Needed: the part that closes the rear of an elbow motor, holds the rotor's rear bearing and carries the brake. Heights are from the end face of the motor's can, outward positive; angles are about the shaft.

- Can: 118 mm outside, bore 102.5 mm, four M3 threads on a 110 mm circle at 45°, 135°, 225° and 315°.
- Bearing: 65 mm outside, from −2 to +5 mm. It must be free to slide, under a wave spring that gives 190 N when 1.5 mm high.
- Brake: face at +9 mm, three M4 screws on an 80 mm circle at 0°, 120° and 240°; 4 N m.
- A 50 mm shaft passes through.
- Three motor leads come out at 180°, 47 mm from the axis.
- The bearing must run true to the can.
- 1,000 a year.

Concentricity comes first, so the bearing seat and the pilot are turned in one chucking, from 6061. The pilot is 102.47 mm across and enters the can by 2 mm. The screws then only clamp, through 3.4 mm holes.

The seat is 65.03 mm, a sliding fit, and 8.5 mm deep: 7 for the bearing and 1.5 for the compressed spring. A lip 2.5 mm thick with a 60 mm opening backs the spring and clears the shaft.

The flange is 118 mm across, flush with the can, and 9 mm thick. The brake's M4 threads go right through. Its torque puts only 4 / (3 × 0.04) = 33 N on each screw. For the leads I mill a notch 12 mm wide, open to the rim, so that wires with their ends already fitted can be laid in from the side. It stops 8.5 mm short of the bearing seat.

The part in CadQuery (millimetres):

```python
"""Medium bearing plate. z = 0 is the mouth of the joint's housing, at the gear's end; the end face of the motor's can is at z = 95, and +z points outward."""

import cadquery as cq

FIT = 0.015  # on the radius: a pilot under its turned bore
BEARING_W = 7
SPRING_W = 1.5
PILOT = 2
PILOT_STEP = 0.25
NOTCH_W = 12
CHAMFER = 0.4

seat = 32.5
stator_r = 51
can = 59
lip = 2.5
brake_pcr = 40
brake_screw = 4
plate_screw_clear = 3.4

rear_bearing = 93
can_top = rear_bearing + PILOT
plate_top = rear_bearing + BEARING_W + SPRING_W + lip
lead_r = stator_r - 4

# The rear bearing floats in it, under the wave spring.
bore = seat + FIT
lip_r = seat - 2.5
under = plate_top - lip
pilot = stator_r + PILOT_STEP - FIT
c = CHAMFER
profile = [
    (bore, rear_bearing + c),
    (bore + c, rear_bearing),
    (pilot - c, rear_bearing),
    (pilot, rear_bearing + c),
    (pilot, can_top),
    (can - c, can_top),
    (can, can_top + c),
    (can, plate_top - c),
    (can - c, plate_top),
    (lip_r + c, plate_top),
    (lip_r, plate_top - c),
    (lip_r, under + c),
    (lip_r + c, under),
    (bore, under),
]
plate = cq.Workplane("XZ").polyline(profile).close().revolve(360, (0, 0, 0), (0, 1, 0))

# notch for the motor's leads
notch = (
    cq.Workplane("XY", origin=(-(lead_r + 10), 0, rear_bearing))
    .slot2D(20 + NOTCH_W, NOTCH_W)
    .extrude(20)
)

top = cq.Workplane("XY", origin=(0, 0, plate_top))

result = (
    plate.cut(notch)
    .copyWorkplane(top)
    .polarArray((stator_r + can) / 2, 45, 360, 4)
    .hole(plate_screw_clear)
    .copyWorkplane(top)
    .polarArray(brake_pcr, 0, 360, 3)
    .hole(brake_screw)
)
```
